- Holds the glass of an underwater lamp.
- Datum: the front face of the lamp's head, 42.6 mm across, with four M2 threads on 18.8 mm radius, 90° apart.
- On that face lies a toughened glass disc, 32 mm in diameter and 4 mm thick, over an O-ring at 14.2 mm radius.
- At 100 m the water presses the glass on the head with 1.0 MPa; at the surface only this part holds it against the O-ring.
- Glass must not be pinched between two metal faces.
- The beam is wide, from a 24 mm reflector just behind the glass.
- Knocks against rock and steel; salt water. 600 pieces a year.

Glass breaks where metal squeezes it, so the recess is 4.1 mm deep for a 4 mm disc. The bezel lands on the head, and the O-ring alone holds the glass forward; under water the pressure sets it back on the head. The recess has 0.1 mm of room all round. Its depth does not suit ordinary 4 mm float glass, which runs from 3.8 to 4.2 mm: the thickest discs would be pinched by 0.1 mm, and a recess deep enough for all of them would leave the thin ones loose on the O-ring. So the window's designer is asked for discs ground and polished clear to 4 ± 0.05 mm, and then toughened; no thicker ones may be fitted. The recess is turned to 4.1 ± 0.03 mm deep, which leaves these discs 0.02 to 0.18 mm of play; the O-ring stands 0.4 mm proud of the head and takes it up.

A lip of 13.5 mm inner radius covers 2.5 mm of the glass. From there the opening flares at about 44° to 15.8 mm, so it cuts little of the wide beam. The overall thickness of 7 mm puts 2.9 mm of metal ahead of the glass against knocks.

Four 2.2 mm holes on 18.8 mm radius fix the rest: 1.6 mm of metal remains toward the glass and 1.9 mm toward the rim, at 21.8 mm radius. It is turned from 6061 tube, drilled and anodised, which suits 600 a year.

CAD program (CadQuery, mm):

```python
"""Lamp bezel."""

import cadquery as cq

LAMP_BEZEL_R = 21.8
LAMP_BOLT_R = 18.8
LAMP_BEZEL = 7
WINDOW = (32, 4)
WINDOW_PLAY = 0.1  # over glass ground to 4 ± 0.05; the recess is turned to 4.1 ± 0.03


def plain_rim(r, z0, z1, edge=0.5):
    return [(r - edge, z0), (r, z0 + edge), (r, z1 - edge), (r - edge, z1)]


BEZEL_BORE = [
    (WINDOW[0] / 2 + 0.4, 0),
    (WINDOW[0] / 2 + 0.1, 0.3),
    (WINDOW[0] / 2 + 0.1, WINDOW[1] + WINDOW_PLAY),
    (13.5, WINDOW[1] + WINDOW_PLAY),
    (13.5, WINDOW[1] + 0.6),
    (15.8, LAMP_BEZEL),
]

result = (
    cq.Workplane("XZ")
    .polyline(plain_rim(LAMP_BEZEL_R, 0, LAMP_BEZEL) + BEZEL_BORE[::-1])
    .close()
    .revolve(360, (0, 0), (0, 1))
    .faces(">Z")
    .workplane(origin=(0, 0, 0))
    .polarArray(LAMP_BOLT_R, 45, 360, 4)
    .hole(2 * 1.1)
)
```
